This part supports the work in an arbor press and is turned by hand to suit each shaft. Distances are from the ram's axis.

- It lies on a flat iron seat and turns on a 10 x 30 mm grooved pin, 46 mm behind. The pin's lower half runs in the seat.
- A fork gap in the seat, 45 mm wide, is open to the front. Its round end is centred 7 mm behind.
- The press's column is 144 mm behind.
- Shafts of 20, 25, 35 and 40 mm must hang through, with the part on them supported close by.
- The 31.75 mm square ram must follow the two larger shafts through.
- Solid places are also needed under the ram.
- Load: 17.8 kN, even if the part is set a few degrees askew.
- 3,000 a year.

Four shaft sizes and solid places fit on one disc with four radial slots. It is 138 mm across, which clears the column, and 23 mm thick. The slots are 22, 28, 38 and 44 mm wide; the ram passes through the last two. Their round ends are centred 39 mm from the pin, in line with the fork's end.

The narrowest neck, between the two widest slots, is 14 mm. That sector overlaps the fork's gap by only about 9 mm on each side at the rim, so set askew it can lose one support and hang on its neck. Grey iron is brittle in such bending; I choose ductile iron EN-GJS-500-7.

It is sand-cast with its slots, at 1.5 degrees of draft, then faced on both sides. The pin's hole is drilled 16 mm deep from below, which keeps the top whole. The iron is left bare and oiled against rust.

The model, in FreeCAD:

```python
"""Anvil, with its underside on z = 0; the origin is on the pin's axis, 46 mm behind the ram's."""

import math
import FreeCAD as App
import Part
from FreeCAD import Vector

CHAMFER = 1
ANVIL_D = 138
ANVIL_T = 23
ANVIL_EDGE = 2
ANVIL_DRAFT = 1.5
SLOT_AT, SLOTS = 39, (22, 28, 38, 44)
PIN_D = 10
PIN_L = 30
PIN_SUNK = PIN_L / 2

ORIGIN = Vector(0, 0, 0)
Z = Vector(0, 0, 1)


def drafted_line(point, outward):
    # nominal sizes are at mid-height, so the foot is larger by the draft
    spread = ANVIL_T / 2 * math.tan(math.radians(ANVIL_DRAFT))
    foot = point + outward * spread
    top = point - outward * spread + Z * ANVIL_T
    return Part.LineSegment(foot, top).toShape()


def corner_angle(width):
    """Angle from a slot's middle to the centre of its rounded corners, in radians."""
    return math.asin((width / 2 + ANVIL_EDGE) / (ANVIL_D / 2 - ANVIL_EDGE))


def slot_walls(width, next_width):
    """Walls of a slot along +X, and of the rim from there to the next slot."""
    phi = corner_angle(width)
    walls = []
    for side in (1, -1):
        radial = Vector(math.cos(phi), side * math.sin(phi), 0)
        centre = radial * (ANVIL_D / 2 - ANVIL_EDGE)
        line = drafted_line(Vector(centre.x, side * width / 2, 0), Vector(0, -side, 0))
        walls.append(line.extrude(Vector(SLOT_AT - centre.x, 0, 0)))
        walls.append(line.revolve(centre, Z, side * (90 + math.degrees(phi))))

    line = drafted_line(Vector(SLOT_AT, width / 2, 0), Vector(0, -1, 0))
    walls.append(line.revolve(Vector(SLOT_AT, 0, 0), Z, 180))

    radial = Vector(math.cos(phi), math.sin(phi), 0)
    line = drafted_line(radial * (ANVIL_D / 2), radial)
    sweep = 360 / len(SLOTS) - math.degrees(phi + corner_angle(next_width))
    walls.append(line.revolve(ORIGIN, Z, sweep))
    return walls


def anvil_casting():
    walls = []
    for i, width in enumerate(SLOTS):
        angle = i * 360 / len(SLOTS)
        next_width = SLOTS[(i + 1) % len(SLOTS)]
        for wall in slot_walls(width, next_width):
            wall.rotate(ORIGIN, Z, angle)
            walls.append(wall)

    edges = [edge for wall in walls for edge in wall.Edges]
    foot_edges = [e for e in edges if e.BoundBox.ZMax < ANVIL_T / 2]
    top_edges = [e for e in edges if e.BoundBox.ZMin > ANVIL_T / 2]
    foot = Part.Face(Part.Wire(Part.sortEdges(foot_edges)[0]))
    top = Part.Face(Part.Wire(Part.sortEdges(top_edges)[0]))

    skin = Part.makeCompound(walls + [foot, top])
    skin.sewShape()
    return Part.makeSolid(skin.Shells[0])


faced = Part.makeCylinder(ANVIL_D / 2 + CHAMFER, ANVIL_T)
rim = [e for e in faced.Edges if e.BoundBox.ZMin > ANVIL_T / 2]
faced = faced.makeChamfer(ANVIL_EDGE + CHAMFER, rim)
pin_hole = Part.makeCylinder(PIN_D / 2, PIN_SUNK + 1)

result = anvil_casting().common(faced).cut(pin_hole)
Part.show(result)
```
